This part closes the top of a stacker crane's hollow mast and carries the removable head with its hoist.

- The mast is a welded steel box, 340 mm wide and 700 deep outside, with 9.5 mm walls. Once the head is on, its base plate covers the top and nobody can reach inside.
- The head's base plate is 340 × 700 × 25.4. It has clearance holes for eight M20 bolts at x = ±120 from the middle and y = 90, 240, 390 and 540 from the mast's front face.
- The ropes hang from the head at y = 1,040, behind the mast. With the hoist at its peak they pull down with 38.5 kN.
- The head must come off for transport and go on again at site.
- 40 a year, indoors.

Because the mast is closed, the head's bolts can't have nuts. The cap is therefore a 25.4 mm plate of S355 with eight tapped M20 holes, welded round the top of the box. A 50 mm bolt through the head's base leaves 24.6 mm of thread in it.

The rope pull acts 340 mm behind the mast's rear edge and tries to lift the front of the head: 38.5 kN × 0.34 m = 13.1 kN m. Taken about that edge, the front bolts see 13.1 × 10⁶ × 610 / 1.41 × 10⁶ = 5.7 kN each, little for an M20. The thickness is there for the thread, not for bending.

The outline is 340 × 700, like the mast, with corners of 20 mm radius. The mast's own corners are rounder, 29.5 mm outside, so the cap's stand out about 4 mm beyond them, and the weld runs on under that ledge. There is a 120 mm hole in the middle. The plate is cut, drilled and tapped flat before welding.

The part in CadQuery (millimetres):

```python
"""Mast cap."""

import cadquery as cq

T25 = 25.4
MAST_W = 340
MAST_D = 700
MAST_BEND = 20
HEAD_BOLTS = [(x, 90 + 150 * k) for x in (-120, 120) for k in range(4)]

result = (
    cq.Workplane("XY")
    .center(0, MAST_D / 2)
    .rect(MAST_W, MAST_D)
    .extrude(T25)
    .edges("|Z")
    .fillet(MAST_BEND)
    .cut(cq.Workplane("XY").center(0, MAST_D / 2).circle(120 / 2).extrude(T25))
    .cut(cq.Workplane("XY").pushPoints(HEAD_BOLTS).circle(20 / 2).extrude(T25))
)
```
